A guarded camera drone needs its clockwise propeller, as seen from the motor's side. The datum is the motor's seat; air leaves away from the motor.
- Diameter 127 mm. The nearest fixed post is 64.8 mm from the axis.
- Seat 12 mm across, with a 5 mm shaft through it. An M5 flange nut, 11 mm across, clamps the hub; its face must lie 7 mm above the seat.
- About 12 N of thrust at 26,000 rpm, from 0.17 N m at most; pitch about 110 mm.
- It must run true without a separate centring piece.
- It flies near people, outdoors, and should bend before it splinters.
- 1,000 a year; the moulder fills no wall thinner than 1 mm.

Twisted blades at 1,000 a year suit a small injection mould, and PC bends where a brittle plastic would splinter.

I use three blades, since the diameter is fixed and more blade area is the way to more thrust. The blade angle falls from 33 degrees at the root to 15.5 at the tip, and the chord is widest about a third of the way out. The greatest thickness, measured along the shaft, falls from 2.6 mm to 1.05 mm; square to the blade that is about 2.2 mm and 1.0 mm, where the moulder's limit stops it. The trailing edge thins to 0.4 mm, under that limit, so its filling must be proved.

At full speed each blade pulls with about 190 N. Over 16 mm² near the root that is 12 MPa. Thrust adds about 30 MPa of bending, so the root sees some 40 MPa against about 60 for PC. Fatigue must be tested.

The hub is 13 mm wide and 7 mm high, cored by three pockets that even out its walls. The bore narrows from 5.18 to 5.06 mm, and its narrow end centres the propeller. A shallow 5.6 mm counterbore removes the gate.

The model, in CadQuery:

```python
"""Propeller CW."""

from math import radians, tan
import cadquery as cq

HUB_D, HUB_H, HUB_BORE, HUB_POCKET, BLADES = 13, 7, 5.06, (3.8, 5.2, 4.5), 3
GATE_D, GATE_DEPTH = 5.6, 1.3  # the mouth of the moulded bore, where the gate is drilled away
BLADE = [(4, 6.5, 3.2, 33, 2.6), (9, 8.4, 4, 33, 2.4), (15, 11.6, 5.2, 30, 2.1), (22, 13, 5.8, 28, 1.8), (31, 12.8, 5.8, 26, 1.5), (41, 11.4, 5.3, 23, 1.25),
         (50, 9.4, 4.4, 19.5, 1.1), (57, 7.4, 3.4, 17, 1.05), (61, 5.6, 2.5, 16, 1.05), (62.8, 3.6, 1.5, 15.5, 1.05), (63.5, 1.6, 0.5, 15.5, 1.05)]
BLADE_Z, BLADE_CAMBER, TRAILING_EDGE, HUB_DRAFT, BORE_DRAFT = 3.3, 0.04, 0.4, 0.05, 0.06
AEROFOIL = {0: 0, 0.03: 0.55, 0.12: 0.88, 0.3: 1, 0.5: 0.97, 0.75: 0.8, 0.92: 0.45, 1: 0}
SIDES = (-1, 1)


def section(points):
    """Half the section of a turned piece, from (radius, height) points."""
    return cq.Workplane("XZ").polyline(points).close()


def camber_point(row, s, hand):
    """A point on a blade's mean line; s runs from 0 at the leading edge to 1 at the trailing edge."""
    r, width, lead, angle, _ = row
    return cq.Vector(r, hand * (lead - s * width), BLADE_Z + width * ((s - 0.5) * tan(radians(angle)) - BLADE_CAMBER * (4 * s * (1 - s) - 0.5)))


def blade_section(row, hand):
    """One curve runs from the thin trailing edge round the nose and back."""
    stations = sorted({(way * s ** 0.5, s, way * (row[4] * f + TRAILING_EDGE * s * (1 - f)) / 2) for s, f in AEROFOIL.items() for way in SIDES})
    points = [camber_point(row, s, hand) + cq.Vector(0, 0, half) for _, s, half in stations]
    return cq.Wire.assembleEdges([cq.Edge.makeSpline(points, parameters=[u for u, _, _ in stations]), cq.Edge.makeLine(points[-1], points[0])])


def hub_pockets():
    """Three pockets that core out the hub."""
    inner, outer, depth = HUB_POCKET
    wall = section([(inner, 0), (outer, 0), (outer - 0.1, depth), (inner + 0.1, depth)])
    pocket = wall.revolve(360 / BLADES - 30, (0, 0, 0), (0, 1, 0)).val()
    return cq.Workplane("XY").polarArray(0, 15, 360, BLADES).eachpoint(lambda loc: pocket.moved(loc))


def hub_bore():
    """Its draft leads the shaft in to the narrow end, which centres the propeller."""
    r, top = HUB_BORE / 2, HUB_H - GATE_DEPTH + 0.1
    return section([(0, 0), (r + BORE_DRAFT, 0), (r, top), (0, top)]).revolve(360, (0, 0, 0), (0, 1, 0))


def make_propeller(hand, bored=True):
    """hand is 1 for a rotor that turns right-handed about +z, and -1 for its mirror image."""
    r = HUB_D / 2
    blade = cq.Workplane(obj=cq.Solid.makeLoft([blade_section(row, hand) for row in BLADE]))
    propeller = (
        section([(0, 0), (r - HUB_DRAFT, 0), (r, BLADE_Z), (r - HUB_DRAFT, HUB_H), (0, HUB_H)])
        .revolve(360, (0, 0, 0), (0, 1, 0))
        .rotate((0, 0, 0), (0, 0, 1), 60)
    )
    for k in range(BLADES):
        propeller = propeller.union(blade.rotate((0, 0, 0), (0, 0, 1), 360 * k / BLADES))
    propeller = propeller.cut(hub_pockets())
    if bored:
        gate = cq.Workplane("XY", origin=(0, 0, HUB_H)).circle(GATE_D / 2).extrude(-GATE_DEPTH)
        propeller = propeller.cut(hub_bore()).cut(gate)
    return propeller


result = make_propeller(1)
```
